We need the upright spine of a 14 g flapping bird's tail, which joins the body, tailplane and rudder and lands on grass. Places are mm aft of and above the wing pivot. The body holds it from 78 to 91 aft. A 2 mm tailplane rises 18° through (92, -8.3); it is solid from 14 mm ahead of that point to 16 mm behind it and slotted further aft. A carbon strip, 2 × 0.5 × 50, lies under the tailplane from its front end. A saddle 5 mm long sits at 82 aft and 0.5 below. The rudder, whose lower edge falls from 2.2 to 2.9 below, hinges at 158 aft. Its actuator is centred there, 10.5 up, 13 mm high and reaching 2.7 ahead; a 3.4 mm neck runs on to 7.2 ahead, between cheeks that grip a 2 mm sheet. 200,000 a year.

Every joint lies in one plane, so a single flat piece of 2 mm foam sheet does it, die cut in one stroke. It is about 92 mm long, with fin above and keel below.

The slot for the tailplane is 2.05 mm wide and open at the front. It ends 16 mm behind the tailplane's nose, where the tailplane's own slot takes over, so the two sheets lock into each other and glue on both faces. A 0.55 mm slit under it buries the carbon strip, which stiffens the root where the slot has cut the keel. At the rear edge one notch, 14 mm high, clears the actuator, and a narrower one takes its neck and leaves foam above and below for the cheeks. A level shelf with a step behind it places the saddle. The keel runs on under the rudder as a heel, and its lower edge has four scallops with rounded points.

The model, in FreeCAD:

```python
"""Fin. Fin and keel, flat in X (aft) and Y (up)."""

import math
import FreeCAD as App
import Part
from FreeCAD import Vector

REAR_PEG_X = 82
SADDLE_LENGTH = 5
GLUE_GAP = 0.05
SHEET = 2
SHEET_SLOT = SHEET + GLUE_GAP  # width of the slot that takes the tailplane
HINGE_X = 158
HINGE_Z = 10.5
HINGE_GAP = 0.6
FIN_FRONT, FIN_SHELF_Z = 78, -0.5  # the saddle sits on the shelf, against its step
FIN_BACK = [(90, 0.2), (107, 3.3), (132, 13.5), (HINGE_X - HINGE_GAP, 26.6)]
KEEL_HEEL = [(HINGE_X - HINGE_GAP, -3.2), (170.5, -4.0), (165, -12)]
KEEL_SCALLOPS = [((154, -14.5), (140, -11.2)), ((130, -14.3), (121, -13.0)), ((109, -16.6), (100, -14.8)), ((90, -17.1), (FIN_FRONT, -17))]
TAIL_NOSE, TAIL_SLOPE, TAIL_BRIDGE = (92, -8.3), 18, 16
TANG_LENGTH = 14
STIFFENER_LENGTH, STIFFENER = 50, 0.5  # a carbon strip as wide as the sheet is thick, buried in the keel under the tailplane
CUP_FRONT = -2.7
HOLDER_NECK = 3.4
HOLDER_NECK_END = -7.2
ACTUATOR_NOTCH = 14


def polar(radius, degrees, centre=(0, 0)):
    return (centre[0] + radius * math.cos(math.radians(degrees)), centre[1] + radius * math.sin(math.radians(degrees)))


def polyline(*points):
    return [Part.LineSegment(Vector(*p), Vector(*q)) for p, q in zip(points, points[1:])]


def fillet(a, b, radius):
    """Round the corner where curve a runs into curve b: the end of a, the start of b and the arc between."""
    u, v = a.LastParameter, b.FirstParameter
    side = math.copysign(radius, a.getD1(u)[1].cross(b.getD1(v)[1]).z)
    # Slide along both curves until their offsets meet in the centre of the arc
    for _ in range(60):
        p, s = a.getD1(u)
        q, t = b.getD1(v)
        centre = p + Vector(-s.y, s.x, 0).normalize() * side
        gap = q + Vector(-t.y, t.x, 0).normalize() * side - centre
        u += gap.cross(t).z / s.cross(t).z
        v += gap.cross(s).z / s.cross(t).z
    middle = centre + (p - centre + q - centre).normalize() * radius
    return u, v, Part.Arc(p, middle, q)


step = REAR_PEG_X + SADDLE_LENGTH / 2
spline = Part.BSplineCurve()
spline.interpolate(Points=[Vector(*p) for p in FIN_BACK], InitialTangent=Vector(1, 0, 0), FinalTangent=Vector(*polar(1, 27)))

curves = polyline(KEEL_SCALLOPS[-1][1], (FIN_FRONT, FIN_SHELF_Z), (step, FIN_SHELF_Z), (step, FIN_BACK[0][1]), FIN_BACK[0])
curves.append(spline)
curves += polyline(FIN_BACK[-1], *KEEL_HEEL)
start = KEEL_HEEL[-1]
for through, end in KEEL_SCALLOPS:
    curves.append(Part.Arc(Vector(*start), Vector(*through), Vector(*end)))
    start = end

edges = []
first = curves[0].FirstParameter
for curve, following in zip(curves, curves[1:]):
    last, following_first = curve.LastParameter, following.FirstParameter
    corner = curve.value(last)
    rounding = []
    for points, radius in (([end for _, end in KEEL_SCALLOPS[:-1]] + KEEL_HEEL[-1:], 5), ([FIN_BACK[-1], KEEL_HEEL[1], (FIN_FRONT, FIN_SHELF_Z)], 1)):
        if any(math.dist((corner.x, corner.y), p) < 0.01 for p in points):
            last, following_first, arc = fillet(curve, following, radius)
            rounding = [arc.toShape()]
    edges += [curve.toShape(first, last)] + rounding
    first = following_first
edges.append(curves[-1].toShape(first, curves[-1].LastParameter))

outline = Part.Face(Part.Wire(edges))
outline.translate(Vector(0, 0, -SHEET / 2))
fin = outline.extrude(Vector(0, 0, SHEET))

# Slot for the tailplane, with a lead-in; slit for the stiffener; notches for the actuator
slot = Part.makeBox(3 * TAIL_BRIDGE, SHEET_SLOT, SHEET, Vector(-2 * TAIL_BRIDGE, -SHEET_SLOT / 2, -SHEET / 2))
lead_in = Part.Face(Part.makePolygon([
    Vector(2 - TANG_LENGTH, 0, -SHEET / 2),
    Vector(2 - TANG_LENGTH, SHEET_SLOT / 2, -SHEET / 2),
    Vector(-2 - TANG_LENGTH, SHEET_SLOT / 2 + 1, -SHEET / 2),
    Vector(-2 - TANG_LENGTH, 0, -SHEET / 2),
    Vector(2 - TANG_LENGTH, 0, -SHEET / 2),
])).extrude(Vector(0, 0, SHEET))
slit_width = STIFFENER + GLUE_GAP
slit = Part.makeBox(2 * STIFFENER_LENGTH, slit_width, SHEET, Vector(-STIFFENER_LENGTH - TANG_LENGTH, -SHEET / 2 - slit_width, -SHEET / 2))
tail = App.Placement(Vector(*TAIL_NOSE), App.Rotation(Vector(0, 0, 1), TAIL_SLOPE))
for tool in (slot, lead_in, slit):
    fin = fin.cut(tool.transformed(tail.toMatrix()))

for length, width in ((-2 * CUP_FRONT, ACTUATOR_NOTCH), (-2 * HOLDER_NECK_END, HOLDER_NECK + 0.1)):
    fin = fin.cut(Part.makeBox(length, width, SHEET, Vector(HINGE_X - length / 2, HINGE_Z - width / 2, -SHEET / 2)))

result = fin.removeSplitter()
Part.show(result)
```
